The washing head of a solar panel robot is built on this member, which holds two end plates with their inner faces 1,106 mm apart and carries everything between them. From its middle, two pivot lugs sit on the rear face at 269 mm either side, each with M5 screws 18 mm either side of its centre in two rows 20 mm apart and two 4 mm locating pins, 4 mm proud, midway between the rows; hood straps at 207 mm, a stop at 30 mm and a motor mount at 410 and 485 mm use the same rows. Each end plate has two M5 screws 20 mm apart and a corner bracket, held by two more on the front face, 15 mm from the end; a post caught at one end of the head can push with about 220 N.

So many neighbours share two rows of M5 screws 20 mm apart that a slotted 20 x 40 mm extrusion suits better than a drilled tube. Nuts go anywhere along its slots, and parts can be added or shifted without new holes.

It is sawn to 1,106 mm. The profile's two round ports are tapped M5, 16 mm deep at each end, and take the end plates' screws.

Friction alone shouldn't place the pivots, because a lug that creeps would no longer meet its pin. Four 4.1 mm holes in the rear face, at 251 and 287 mm each side, receive the lugs' locating pins. No other holes are drilled in the beam's faces. Every screw there has its nut in a slot, so a drilled hole would only cost machining and take metal from the slots' lips. The 6063 section is powder-coated after machining, with the tapped ports and the pin holes plugged: a coat of 0.06 to 0.08 mm would narrow a 4.1 mm hole to less than the 4 mm pin.

The model, in CadQuery:

```python
"""Head beam."""

import cadquery as cq

SIDES = (-1, 1)  # right, left
PROFILE_W, PROFILE_H, PROFILE_R, SLOT_PITCH = 20, 40, 2, 20
SLOT_MOUTH, SLOT_LIP, SLOT_W, SLOT_SIDE, SLOT_FLOOR, SLOT_DEPTH, PORT_D = 6.2, 1.8, 11, 3.3, 5.2, 6.2, 4.2
PROFILE_VOID = [(2.6, 6.2), (5.9, 2.9), (8.2, 2.9)]  # a quarter of the middle void
PORT_THREAD = 16  # the thread's depth
SLOTS = (-SLOT_PITCH / 2, SLOT_PITCH / 2)
DOWEL_HOLE = 4.1
LUG_T = 14
LUG_SCREW = 18
LUG_PLAY = 1
PIVOT_BUSH = (12, 14, 15, 20, 1)
BRACKET_X = 253
LUG_X = BRACKET_X + LUG_T + PIVOT_BUSH[4] + LUG_PLAY
HEAD_HALF = 553


def profile_section():
    """20 wide along x, 40 high along y."""
    half = [(SLOT_MOUTH / 2, 1), (SLOT_MOUTH / 2, -SLOT_LIP), (SLOT_W / 2, -SLOT_LIP), (SLOT_W / 2, -SLOT_SIDE), (SLOT_FLOOR / 2, -SLOT_DEPTH)]
    slot = [(-x, y) for x, y in half] + half[::-1]
    void = PROFILE_VOID + [(x, -y) for x, y in PROFILE_VOID[::-1]]
    void = void[::-1] + [(-x, y) for x, y in void]
    mouths = [cq.Location((0, s * PROFILE_H / 2, 0), (0, 0, 1), 90 - 90 * s) for s in SIDES]
    mouths += [cq.Location((s * PROFILE_W / 2, y, 0), (0, 0, 1), -90 * s) for s in SIDES for y in SLOTS]
    return (
        cq.Sketch()
        .rect(PROFILE_W, PROFILE_H)
        .vertices()
        .fillet(PROFILE_R)
        .reset()
        .push(mouths)
        .polygon(slot + slot[:1], mode="s")
        .reset()
        .polygon(void + void[:1], mode="s")
        .push([(0, y) for y in SLOTS])
        .circle(PORT_D / 2, mode="s")
        .reset()
    )


def pairs(x, half):
    return [s * x + a * half for s in SIDES for a in SIDES]


beam = cq.Workplane("XY").placeSketch(profile_section()).extrude(HEAD_HALF, both=True)

for end in ("<Z", ">Z"):
    beam = (
        beam.faces(end)
        .workplane(origin=(0, 0, 0))
        .pushPoints([(0, y) for y in SLOTS])
        .hole(5, PORT_THREAD)
    )

dowel_holes = (
    cq.Workplane("YZ", origin=(PROFILE_W / 2, 0, 0))
    .pushPoints([(0, z) for z in pairs(LUG_X, LUG_SCREW)])
    .circle(DOWEL_HOLE / 2)
    .extrude(-SLOT_DEPTH)
)

result = beam.cut(dowel_holes)
```
